- Carries the type, ratio and serial number of a servo gearbox for its whole life.
- Place: a flat, painted aluminium side face, 57 mm wide between two corner pockets and 59 mm high.
- Nothing else touches it; fitters may brush past it with tools and gloves.
- Surroundings: dust, splashes and grease, −10 to 90 °C.
- The wall behind it must not be drilled, because it encloses the gear room.
- Quantity: 400 a year, with no budget for a cutting die.

Since the wall may not be drilled, the plate is stuck on. That favours a thin, light foil: aluminium 1050, 0.3 mm thick, which expands with the aluminium face behind it and puts little strain on the adhesive between −10 and 90 °C.

At 35 x 30 mm it leaves at least 11 mm of flat face on each side before the pockets, so the whole back is supported. The corners have a 1 mm radius, which leaves no sharp point to catch a glove and start peeling.

A laser cuts the outline without a die.

The part in CadQuery (millimetres):

```python
"""Nameplate."""

import cadquery as cq

LABEL_W, LABEL_H, LABEL_T, LABEL_R = 35, 30, 0.3, 1

label = (
    cq.Workplane("XY")
    .rect(LABEL_W, LABEL_H)
    .extrude(LABEL_T)
    .edges("|Z")
    .fillet(LABEL_R)
)

result = label
```
